Design the 1,000 ml reagent bottle for a burette that screws on its neck, to the standard sizes: 101 mm across, 225 mm high, GL45 neck with a 45 x 4 thread and a 30 mm bore. Measured from the underside, the burette's collar seals on the rim at 225 mm and reaches down to 205 mm, its tubes hang within a 29 mm circle, and the suction tube ends at 12 mm. The bottle holds water, ethanol, dilute hydrochloric acid or sodium hydroxide, is steamed at 121 °C, must show its contents in steps of 100 ml up to 800 ml, and is made 3,000 times a year.

Borosilicate glass bears the reagents and the steam, and shows the level. The bottle is blown in a mould and annealed.

With a 3.3 mm wall the inside is 94.4 mm across, which is 7.0 ml for each millimetre of height. A full litre therefore stands at about 148 mm, just above where the shoulder begins to curve inward. The heel has a 9 mm radius and the shoulder 35 mm, so that the glass spreads evenly as it is blown.

The underside rises 3 mm toward the middle. The bottle then stands on a ring of up to 41.5 mm radius and can't rock on its centre. Inside, the floor is 7.5 mm up at most, which leaves about 4 mm under the suction tube.

Eight ticks, 14.3 mm apart, mark 100 to 800 ml. They are engraved 0.45 mm deep, so 2.85 mm of wall remains behind them.

The model, in CadQuery:

```python
"""Bottle."""

from math import pi
import cadquery as cq

BOTTLE_R, BOTTLE_H, BOTTLE_WALL, SHOULDER = 50.5, 225, 3.3, 154
GL45 = 45
NECK_BORE = 30
NECK_H = 24
BOTTLE_OUT = [(0, 3), (38, 0, 20), (BOTTLE_R, 0, 9), (BOTTLE_R, SHOULDER, 35), (21.5, 198, 5), (21.5, 200), (GL45 / 2, BOTTLE_H - NECK_H), (GL45 / 2, BOTTLE_H, 1.5), (0, BOTTLE_H)]
BOTTLE_IN = [(0, 7.5), (38, 4.5, 16), (BOTTLE_R - BOTTLE_WALL, 4.5, 6), (BOTTLE_R - BOTTLE_WALL, SHOULDER - 1, 32), (NECK_BORE / 2, 200, 12), (NECK_BORE / 2, BOTTLE_H + 1), (0, BOTTLE_H + 1)]
MARK_W, MARK_DEEP, MARK_ANGLE = 0.9, 0.45, -57
MARKS = [6 + k * 100e3 / (pi * (BOTTLE_R - BOTTLE_WALL) ** 2) for k in range(1, 9)]  # a tick for each 100 ml


def outline(*points):
    """A closed sketch through (u, v), or (u, v, corner radius)."""
    corners = [p[:2] for p in points]
    sketch = cq.Sketch().polygon(corners + corners[:1])
    for u, v, *radius in points:
        if radius:
            sketch = sketch.reset().vertices(cq.selectors.NearestToPointSelector((u, v, 0))).fillet(radius[0])
    return sketch.reset()


def turned(*points):
    """The outline revolved about the Z axis."""
    return cq.Workplane("XZ").placeSketch(outline(*points)).revolve(360, (0, 0, 0), (0, 1, 0))


marks = (
    cq.Workplane("XY")
    .pushPoints([(BOTTLE_R - MARK_DEEP / 2, 0, z) for z in MARKS])
    .box(MARK_DEEP, 20, MARK_W)
    .rotate((0, 0, 0), (0, 0, 1), MARK_ANGLE)
)

result = turned(*BOTTLE_OUT).cut(turned(*BOTTLE_IN)).cut(marks)
```
